The fork ends a robot's forearm: it holds the tilting wrist and houses its motor. Origin: tilt axis (x) crossing the forearm axis (y, rearward); mm.

- Forearm tube: face at y 335, spigot Ø99.97 x 3, M8 at (±57.5, ±48), Ø4 dowel at (62, 23).
- Wrist: 108 wide, tail swings at 80 radius.
- Left: reducer at x -73, body Ø74, flange Ø95, twelve M3 on Ø84.
- Right: trunnion at x 76, Ø60, flange Ø84, four M5 on Ø72.
- Motor: 60 square, 133 long, across the fork at y 225; its plate, 84 x 98, seats at x -73 on M5 at 60 x 84.
- Covers: at x ±84; M4 at y 30, 150, 297, z ±53.5, and ±40° on R53.5.
- Four leads enter from the tube, held by a stay on two M4 at (-39.5, ±6), y 331. Two go on to the wrist through the trunnion, from a clip on the right cheek: M5 at y 167, z 14.
- Zero of the tilt: a Ø5 gauge pin through the right cheek at y -53, z 0, into the wrist.
- Two M6 on top for accessories, (±32, 195).
- Moment at the tube 450 N m. Light, IP54; 300 a year.

The fork moves at the end of a long arm, so it must be light, yet it has to be a closed box for a motor. A cored sand casting in A356 gives both, and patterns suit 300 a year. It is milled from both sides and the back.

The cheeks are 28 mm thick and leave a gap of 112 mm, 2 mm beside each face of the wrist. The gap ends 155 mm behind the tilt axis, well clear of the swinging tail. Pockets between bearing and motor lighten each cheek to a 9 mm floor.

The box has 7 mm walls above and below, and openings on both sides for the motor. Inside, thick posts give the M8 threads their length; the worst one carries about 450 / 0.15 = 3 kN.

Reducer and trunnion seats are bored on one axis, so the two bearings don't fight each other. Both side faces are milled flat for gaskets.

The model, in CadQuery:

```python
"""Wrist fork. The tilt axis lies at y = -805 here: add 805 to get the brief's y."""

import math
import cadquery as cq

FOREARM_LENGTH = 805
STOCK = 3  # on machined faces of castings
DRAFT = 1.5
PRINT = 30  # length of core prints
PIN_D = 4
PIN_L = 10
SMALL_ZERO_D = 5
PITCH = {3: 0.5, 4: 0.7, 5: 0.8, 6: 1, 8: 1.25}
J5_FLANGE, J5_CIRCLE, J5_COUNT, J5_SCREW, J5_FRONT = 95, 84, 12, 3, 74
CLIP_LEG = 9
J5_CLIP_D = 10
STAY_R = 39.5
STAY_POINTS = [(-6, 0), (6, 0)]
TUBE_PILOT = 100
TUBE_FRONT_SCREWS = (115, 96)
FORK_Y, FORK_W, FORK_R, FORK_GAP, CROTCH_Y, FORK_WALL = -470, 168, 64, 112, -650, 7
FORK_HOLE, J5_CLIP_Y = 64, -638  # the leads' way in, and their clip on the right cheek
FORK_MOUNTS = [(-32, -610), (32, -610)]  # x, y of two threads for accessories, closed by set screws
J5_SEAT_X = -73
TRUNNION_X = 76
TRUNNION_D = 60
TRUNNION_FLANGE = 84
TRUNNION_CIRCLE = 72
BELT_PITCH = 5
BELT_TEETH = 120
PULLEY_TEETH = 30
MOTOR_PLATE = (84, 98)
MOTOR_PLATE_SLOTS = (60, 84)
COVER_R = 59
COVER_BACK = -490
BELT_CENTRES = BELT_PITCH * (BELT_TEETH - PULLEY_TEETH) / 2
J5_MOTOR_Y = BELT_CENTRES - FOREARM_LENGTH
WAYS = {"+Z": ((0, 0, 1), (1, 0, 0)), "-Z": ((0, 0, -1), (1, 0, 0)), "+X": ((1, 0, 0), (0, 1, 0)),
        "-X": ((-1, 0, 0), (0, -1, 0)), "-Y": ((0, -1, 0), (1, 0, 0)), "+Y": ((0, 1, 0), (-1, 0, 0))}


def on(way, x=0, y=0, z=0, turn=0):
    """The plane through a point that looks this way."""
    normal, across = WAYS[way]
    return cq.Plane((x, y, z), across, normal).rotated((0, 0, turn))


def polar(r, degrees):
    return r * math.cos(math.radians(degrees)), r * math.sin(math.radians(degrees))


def circle_of(d, count, start=0):
    return [polar(d / 2, start + 360 * k / count) for k in range(count)]


def corners(w, h):
    return [(u * w / 2, v * h / 2) for u, v in ((1, 1), (-1, 1), (-1, -1), (1, -1))]


def drafted(plane, w, h, r, height, angle):
    """A block with round corners that stands on the plane and narrows with draft."""
    inset = height * math.tan(math.radians(angle))
    start = cq.Sketch().rect(w, h).vertices().fillet(r)
    end = cq.Sketch().rect(w - 2 * inset, h - 2 * inset).vertices().fillet(r - inset)
    block = cq.Workplane().placeSketch(start, end.moved(cq.Location(cq.Vector(0, 0, height)))).loft(ruled=True)
    return cq.Workplane(obj=block.val().moved(plane.location))


def turned(points):
    """The solid of a half section (radius, height) about Z."""
    return cq.Workplane("XZ").polyline(points).close().revolve(360, (0, 0, 0), (0, 1, 0))


def placed(shape, plane, points=((0, 0),)):
    """Copies of a shape at points of a plane."""
    solid = shape.val()
    return cq.Workplane(plane).pushPoints(list(points)).eachpoint(lambda loc: solid.moved(loc), True)


def seat(plane, d, depth, lead=0):
    """A round recess, with a lead-in chamfer if asked."""
    r = d / 2
    mouth = [(r, -lead), (r + lead, 0), (r + lead, 0.5)] if lead else [(r, 0.5)]
    return placed(turned([(0, -depth), (r, -depth), *mouth, (0, 0.5)]), plane)


def drilled(plane, points, d, depth, pilot_d, pilot_depth):
    """Holes of full diameter to a depth, with the pointed end of the pilot drill below."""
    hole = turned([(0, -pilot_depth - 0.3 * pilot_d), (pilot_d / 2, -pilot_depth), (pilot_d / 2, -depth),
                   (d / 2, -depth), (d / 2, 0.5), (0, 0.5)])
    return placed(hole, plane, points)


def tapped(plane, points, m, depth):
    pilot_d = round((m - PITCH[m]) * 10 + 0.01) / 10
    return drilled(plane, points, m, depth, pilot_d, depth + 2.5 * PITCH[m])


def reamed(plane, points, d, depth):
    return drilled(plane, points, d, depth, d - 0.15, depth + 0.5)


TUBE_FRONT_POINTS = corners(*TUBE_FRONT_SCREWS)
TUBE_SPIGOT = 3
TUBE_FRONT_PIN = (62, 23)
FORK_BACK = on("+Y", 0, FORK_Y)
FORK_LEFT, FORK_RIGHT = on("-X", -FORK_W / 2, -FOREARM_LENGTH), on("+X", FORK_W / 2, -FOREARM_LENGTH, 0, 180)  # +u is forward on both
J5_SEAT = on("-X", J5_SEAT_X, -FOREARM_LENGTH)
J5_MOTOR_SEAT = on("-X", J5_SEAT_X, J5_MOTOR_Y)
TRUNNION_SEAT = on("+X", TRUNNION_X, -FOREARM_LENGTH)
COVER_L = FOREARM_LENGTH + COVER_BACK
COVER_POINTS = [(u, side * (COVER_R - 5.5)) for u in (18 - COVER_L, -150, -30) for side in (-1, 1)] + [polar(COVER_R - 5.5, a) for a in (-40, 40)]
FORK_WINDOW = (77, 66, 8, J5_MOTOR_Y + 4.5)
J5_ZERO_R = COVER_R - 6  # the right cover closes the zero hole
FORK_STAY_SEAT = on("+Y", -STAY_R, FORK_Y - TUBE_SPIGOT - 1, 0, 90)
J5_CLIP_SEAT = on("+X", FORK_W / 2, J5_CLIP_Y, 0, 90)

# Cast skin: a round-nosed strip within a drafted plan, less the gap
half, back, front = FORK_W / 2 + STOCK + 0.5, FORK_Y + STOCK + 0.5, -FOREARM_LENGTH - FORK_R - 40
side = (
    cq.Workplane("YZ")
    .moveTo(FORK_Y + 40, -FORK_R)
    .lineTo(-FOREARM_LENGTH, -FORK_R)
    .threePointArc((-FOREARM_LENGTH - FORK_R, 0), (-FOREARM_LENGTH, FORK_R))
    .lineTo(FORK_Y + 40, FORK_R)
    .close()
    .extrude(FORK_W / 2 + STOCK + 1, both=True)
    .faces("|X").edges("not |Z").fillet(10)
)
plan = drafted(on("+Z", 0, (back + front) / 2), 2 * half, back - front, 22, FORK_R + 2, 1.2)
gap = drafted(on("-Z", 0, CROTCH_Y + 1.4 - 150, FORK_R + 2), FORK_GAP + 2.8, 300, 10, FORK_R + 2, 1.2)
skin = side.intersect(plan.union(plan.mirror("XY"))).cut(gap).cut(gap.mirror("XY"))

# Core of the box behind the crotch
room_front, room_back = CROTCH_Y + FORK_WALL + 1, FORK_Y - 13
room = (
    cq.Workplane()
    .box(124, room_back - room_front, 2 * (FORK_R - FORK_WALL))
    .edges("|Y").fillet(34)
    .faces("|Y").edges().fillet(5)
    .translate((0, (room_front + room_back) / 2, 0))
)
peg = turned([(0, 0), (11, 0), (11 - 30 * math.tan(math.radians(DRAFT)), 30), (0, 30)]).faces(">Z").edges().fillet(3)
room = room.cut(placed(peg, on("-Y", 0, FORK_Y), TUBE_FRONT_POINTS))  # metal for the tube's threads
window_w, window_h, window_r, window_y = FORK_WINDOW
window = (
    cq.Workplane()
    .box(FORK_W + 2 * PRINT, window_w, window_h)
    .edges("|X").fillet(window_r)
    .translate((0, window_y, 0))
)
piece = skin.cut(room).cut(window).cut(cq.Workplane(FORK_BACK).circle(FORK_HOLE / 2).extrude(-20))

# Hollows in the cheeks
for way, x in (("-X", 19 - FORK_W / 2), ("+X", FORK_W / 2 - 19)):
    piece = piece.cut(drafted(on(way, x, 100 - FOREARM_LENGTH), 84, 86, 14, 19 + PRINT, 0.001))

# Cover faces and tube face, milled right across
piece = piece.intersect(cq.Workplane().box(FORK_W, 420, 2 * FORK_R + 6).translate((0, FORK_Y - 210, 0)))

# Accessory and cover threads
piece = piece.cut(tapped(on("+Z", z=FORK_R), FORK_MOUNTS, 6, FORK_WALL + 4))
for face in (FORK_LEFT, FORK_RIGHT):
    piece = piece.cut(tapped(face, COVER_POINTS, 4, 10))

# J5 unit
piece = (
    piece
    .cut(seat(FORK_LEFT, J5_FLANGE + 2, FORK_W / 2 + J5_SEAT_X))
    .cut(seat(J5_SEAT, J5_FRONT, -J5_SEAT_X - FORK_GAP / 2 + 1, 0.5))
    .cut(tapped(J5_SEAT, circle_of(J5_CIRCLE, J5_COUNT, 15), J5_SCREW, 10))
)

# Motor plate
plate_recess = (
    cq.Workplane()
    .box(2 * (FORK_W / 2 + J5_SEAT_X), MOTOR_PLATE[0] + 8, MOTOR_PLATE[1] + 3)
    .edges("|X").fillet(9)
    .translate((-FORK_W / 2, J5_MOTOR_Y, 0))
)
piece = piece.cut(plate_recess).cut(tapped(J5_MOTOR_SEAT, corners(*MOTOR_PLATE_SLOTS), 5, 12))

# Trunnion
piece = (
    piece
    .cut(seat(FORK_RIGHT, TRUNNION_FLANGE + 2, FORK_W / 2 - TRUNNION_X))
    .cut(seat(TRUNNION_SEAT, TRUNNION_D, TRUNNION_X - FORK_GAP / 2 + 1, 0.5))
    .cut(tapped(TRUNNION_SEAT, circle_of(TRUNNION_CIRCLE, 4, 45), 5, 12))
)

# Tube seat, stay, clip, dowel and zero hole
piece = (
    piece
    .cut(seat(FORK_BACK, TUBE_PILOT, TUBE_SPIGOT + 1, 0.5))
    .cut(tapped(FORK_STAY_SEAT, STAY_POINTS, 4, 11))
    .cut(tapped(J5_CLIP_SEAT, [(J5_CLIP_D / 2 + CLIP_LEG, 0)], 5, 9))
    .cut(tapped(FORK_BACK, TUBE_FRONT_POINTS, 8, 18))
    .cut(reamed(on("+Y", TUBE_FRONT_PIN[0], FORK_Y, TUBE_FRONT_PIN[1]), [(0, 0)], PIN_D, PIN_L / 2))
    .cut(reamed(FORK_RIGHT, [(J5_ZERO_R, 0)], SMALL_ZERO_D, (FORK_W - FORK_GAP) / 2 + 1))
)

result = piece
```
